Half the wall ring of a turntable drive: the -y and +x walls. The other half has the rest; the lines of the two joints are open. Box 320 × 285, heights 39 to 174. Datum: floor under its centre.

-y wall, x/height:
- C14 inlet -112/77, 31 × 27.5, M3 36 apart; switch -112/125, 22.2 × 30.2
- Handle, M8 weld nuts: -76.5/150.5, 40.5/150.5
- Supply, M3: -18/77.5, 60/77.5
- At x 119.5: jacks 12.6 wide, heights 64, 87.7 (15.3 tall), 110.2 (13.2), 131.3 (11.2); lamp 6.5 at 145; M3 at 75.8, 121.3
- Welded tabs: 2 × 20 at x 99 and 138, heights 72 and 122; 18 × 3 at -112/104

+x wall, y/height:
- USB, M20: -105/121, -105/151
- Air outlet round 0/107; mesh screws M4, 149 × 79

Lid and base: M4, 10 and 13 inside the walls.
- Lid: x -132, -116, -54, 8, 70, 132 along the -y wall and -132, -58, 14, 44, 132 along the +y wall; y ±47.5, ±114 along the +x wall
- Base: x 0, ±115 along the -y and +y walls; y ±34, ±102 along the +x wall

Top flange, x/y: M4 earth studs, pressed in, -104/-131, -90/-131, -40/-131.

Other half: screw heads to x -132.6 at height 157. On the base: foot nuts at (±140,±124).

Two walls at right angles fold from one blank, so I laser-cut 2 mm S355 and fold it, with R5 outer edges. Flanges 20 mm wide turn inward at top and bottom to take the lid's and base's fasteners, and are notched R10 round the foot nuts. The three-way corners are relieved by 6 mm and closed by welding.

The ten 7.1 mm holes for the lid's standoffs end only 1.45 mm from the bend, where 4 mm is usual, and folding would pull them out of round. So I leave them out of the blank and drill them after folding. The model shows the finished shell and has them, so they are deleted from its flat pattern before the laser cuts it.

The joint on the -y wall cannot be straight. The inlet's cut-out reaches x = -127.5, so there the seam must lie further out, at -132. At the bottom that line would run into the foot's notch, and at the top it would pass only 0.3 mm from the other half's screw heads. So the seam steps: -125 below height 58, -132 from 62 to 148, and -125 above. Its corners are rounded R2.

The second joint, on the +y wall, is straight. It lies at x = 122, between the base's screw at 115 and the foot's notch, which begins at 130. So the blank folds once more beyond the +x wall, into a 38 mm return.

Jack openings have 0.8 mm of play, because the jacks sit on a separate board. The outlet is 21 slanted slots, 3 mm wide.

CAD program (CadQuery, mm):

```python
"""Port shell. Port wall (-y), exhaust wall (+x) and a short return on the +y wall, folded from one blank."""

import math
import cadquery as cq

LENGTH, WIDTH, HEIGHT = 320, 285, 135
WALL, EDGE_R, PLATE = 2, 5, 3
RIM = 20  # inward flanges of the shell
CORNER = EDGE_R + 1  # relief at each corner, closed by welding
BASE_TOP = 39
SHELL_TOP = BASE_TOP + HEIGHT
GASKET_GAP = 1
LID_UNDER = SHELL_TOP + GASKET_GAP
LID_TOP = LID_UNDER + PLATE
END, SIDE = LENGTH / 2, WIDTH / 2
SEAM_X, SEAM_STEP, SEAM_GAP = -125, 7, 0.6
SEAM_LOW, SEAM_RAMP, SEAM_HIGH, SEAM_R = 58, 4, 148, 2
BACK_SEAM_X, BACK_SEAM_GAP = 122, 0.1  # welded and ground flush
LID_EDGE = 10
LID_SCREWS = ([(x, LID_EDGE - SIDE) for x in (-132, *range(-116, 133, 62))] + [(x, SIDE - LID_EDGE) for x in (-132, -58, 14, 44, 132)]
              + [(s * (END - LID_EDGE), y) for s in (-1, 1) for y in (-114, -47.5, 47.5, 114)])
BASE_EDGE = 13
BASE_SCREWS = [(x, s * (SIDE - BASE_EDGE)) for s in (-1, 1) for x in (-115, 0, 115)] + [(s * (END - BASE_EDGE), y) for s in (-1, 1) for y in (-102, -34, 34, 102)]
FEET = [(sx * 140, sy * 124) for sx in (-1, 1) for sy in (-1, 1)]
FOOT_NOTCH_R = 10
HANDLE_AT = (-18, 150.5)
HANDLE_PITCH = 117
HANDLE_SCREWS = [(HANDLE_AT[0] + s * HANDLE_PITCH / 2, HANDLE_AT[1]) for s in (-1, 1)]
MAINS_X = -112
SWITCH_AT, SWITCH_CUT = (MAINS_X, 125), (22.2, 30.2)
INLET_AT, INLET_CUT, INLET_PITCH = (MAINS_X, 77), (31, 27.5), 36  # IEC 60320 C14 with fuse drawer
INLET_SCREWS = [(MAINS_X, INLET_AT[1] + s * INLET_PITCH / 2) for s in (-1, 1)]
LEDGE_AT = (MAINS_X, 104)
LEDGE_TAB = 18
SUPPLY_AT, SUPPLY_PITCH = (21, 77.5), 78
SUPPLY_SCREWS = [(SUPPLY_AT[0] + s * SUPPLY_PITCH / 2, SUPPLY_AT[1]) for s in (-1, 1)]
JACK_X = 119.5
JACK_H = 12.6
JACK_PLAY = 0.8
JACKS = {"out": (131.3, 11.2, 4), "in": (110.2, 13.2, 6), "lan": (87.7, 15.3, 8), "dmx": (64, 15.3, 8)}  # height, width, contacts
JACK_SCREWS = [(JACK_X, 121.3), (JACK_X, 75.8)]
LAMP_AT, LAMP_D = (JACK_X, 145), 6.5
GUARDS = [(99, 97), (138, 97)]
GUARD_TAB = 20
GUARD_TAB_PITCH = 50
TAB_PLAY = 0.4
USB_AT = [(-105, 151), (-105, 121)]
USB_THREAD = 20
VENT_Z, VENT_SLOTS, VENT_PITCH, VENT_W, VENT_H, VENT_ANGLE, VENT_WING = 107, 21, 6.8, 3, 27, 60, 47
VENT_SCREWS = [(su * 74.5, sv * 39.5) for su in (-1, 1) for sv in (-1, 1)]
SHELL_EARTHS = {"base": ((-104, -131), 120), "48 V": ((-90, -131), 90), "lid": ((-40, -131), 45)}
SHELL_STUDS = [at for at, _ in SHELL_EARTHS.values()]
CLEAR = {3: 3.4, 4: 4.5, 5: 5.5, 6: 6.6, 8: 9}
SUNK_HEAD = {3: 6.72, 4: 8.96}
CLINCH = {4: (5.4, 7.9, 2), 5: (6.4, 8.7, 2), 6: (8.7, 11, 4)}  # hole, body, height
WELD_NUT_HOLE = 10.5
STANDOFF_D = {3: 4.2, 4: 7.1}
ON = (True, True, False)
PORT = cq.Workplane("XZ", origin=(0, -SIDE, 0))
EXHAUST = cq.Workplane("YZ", origin=(END, 0, 0))
TOP = cq.Workplane("XY", origin=(0, 0, SHELL_TOP))
BOTTOM = cq.Workplane("XY", origin=(0, 0, BASE_TOP + WALL))


def vent_slots():
    """Both ends of each slanted outlet slot; the outer two on each side run on as wings."""
    run = 1 / math.tan(math.radians(VENT_ANGLE))
    for k in range(VENT_SLOTS):
        u = (k - VENT_SLOTS // 2) * VENT_PITCH
        top, low = max(VENT_H / 2, (u - VENT_WING) / run), min(-VENT_H / 2, (u + VENT_WING) / run)
        yield (u - top * run, top), (u - low * run, low)


def wall_ring():
    """The four walls with their rounded edges and inward flanges."""
    room = (
        cq.Workplane("XY", origin=(0, 0, BASE_TOP + WALL))
        .box(LENGTH - 2 * WALL, WIDTH - 2 * WALL, HEIGHT - 2 * WALL, centered=ON)
        .edges().fillet(EDGE_R - WALL)
    )
    ring = (
        cq.Workplane("XY", origin=(0, 0, BASE_TOP))
        .box(LENGTH, WIDTH, HEIGHT, centered=ON)
        .edges().fillet(EDGE_R)
        .cut(room)
        .cut(cq.Workplane("XY").box(LENGTH - 2 * RIM, WIDTH - 2 * RIM, SHELL_TOP, centered=ON))
    )
    relief = cq.Workplane("XY").box(2 * CORNER, 2 * CORNER, 2 * CORNER)
    mitre = cq.Workplane("XY").box(1.5 * RIM, SEAM_GAP, 2 * WALL + 1)
    for sx in (-1, 1):
        for sy in (-1, 1):
            turned = mitre.rotate((0, 0, 0), (0, 0, 1), 45 * sx * sy)
            for z in (BASE_TOP, SHELL_TOP):
                ring = ring.cut(relief.translate((sx * END, sy * SIDE, z)))
                ring = ring.cut(turned.translate((sx * (END - RIM + CORNER), sy * (SIDE - RIM + CORNER), z)))  # mitres
    return (
        ring.copyWorkplane(BOTTOM)
        .pushPoints(FEET).hole(2 * FOOT_NOTCH_R, WALL)
        .pushPoints(BASE_SCREWS).hole(CLINCH[4][0], WALL)
        .copyWorkplane(TOP)
        .pushPoints(LID_SCREWS).hole(STANDOFF_D[4], WALL)  # drilled after folding, not cut in the blank
    )


# everything beyond the stepped seam and the back seam belongs to the other shell
seam_points = [
    (-LENGTH, 0), (SEAM_X, 0), (SEAM_X, SEAM_LOW), (SEAM_X - SEAM_STEP, SEAM_LOW + SEAM_RAMP),
    (SEAM_X - SEAM_STEP, SEAM_HIGH), (SEAM_X, SEAM_HIGH), (SEAM_X, LID_TOP), (-LENGTH, LID_TOP),
]
seam = cq.Wire.makePolygon([cq.Vector(x, 0, z) for x, z in seam_points], close=True)
seam = seam.fillet2D(SEAM_R, seam.Vertices())
beyond_seam = cq.Workplane("XZ").newObject(seam.offset2D(SEAM_GAP / 2)).toPending().extrude(WIDTH, both=True)
beyond_back_seam = (
    cq.Workplane("XY")
    .box(LENGTH, WIDTH, LID_TOP, centered=False)
    .translate((BACK_SEAM_X + BACK_SEAM_GAP / 2 - LENGTH, 0, 0))
)
shell = wall_ring().cut(beyond_seam).cut(beyond_back_seam)

# port wall
inlet = (
    cq.Workplane("XY")
    .box(INLET_CUT[0], 2 * WALL, INLET_CUT[1])
    .edges("|Y").fillet(2)
    .translate((INLET_AT[0], -SIDE, INLET_AT[1]))
)
shell = (
    shell.cut(inlet)
    .copyWorkplane(PORT)
    .pushPoints([SWITCH_AT]).rect(*SWITCH_CUT).cutBlind(-WALL)
    .pushPoints(INLET_SCREWS).circle(CLEAR[3] / 2).cutBlind(-WALL)
    .pushPoints(JACK_SCREWS).circle((3 + JACK_PLAY) / 2).cutBlind(-WALL)
    .pushPoints(HANDLE_SCREWS).circle(WELD_NUT_HOLE / 2).cutBlind(-WALL)
    .pushPoints([LAMP_AT]).circle((LAMP_D + JACK_PLAY) / 2).cutBlind(-WALL)
)
for height, width, _ in JACKS.values():
    shell = shell.pushPoints([(JACK_X, height)]).rect(JACK_H + JACK_PLAY, width + JACK_PLAY).cutBlind(-WALL)
shell = (
    shell
    .pushPoints([(x, z + s * GUARD_TAB_PITCH / 2) for x, z in GUARDS for s in (-1, 1)])
    .rect(WALL + TAB_PLAY, GUARD_TAB + TAB_PLAY).cutBlind(-WALL)
    .pushPoints([LEDGE_AT]).rect(LEDGE_TAB + TAB_PLAY, PLATE + TAB_PLAY).cutBlind(-WALL)
    .pushPoints(SUPPLY_SCREWS).cskHole(CLEAR[3], SUNK_HEAD[3], 90, depth=WALL)
)

# exhaust wall
shell = (
    shell.copyWorkplane(EXHAUST)
    .pushPoints(USB_AT).circle(USB_THREAD / 2 + 0.2).cutBlind(-WALL)
    .pushPoints([(u, VENT_Z + v) for u, v in VENT_SCREWS]).circle(CLEAR[4] / 2).cutBlind(-WALL)
)
for top, low in vent_slots():
    middle = ((top[0] + low[0]) / 2, VENT_Z + (top[1] + low[1]) / 2)
    shell = shell.pushPoints([middle]).slot2D(math.dist(top, low) + VENT_W, VENT_W, -VENT_ANGLE)
shell = shell.cutBlind(-WALL)

shell = shell.copyWorkplane(TOP).pushPoints(SHELL_STUDS).hole(4, WALL)  # earth studs

result = shell
```
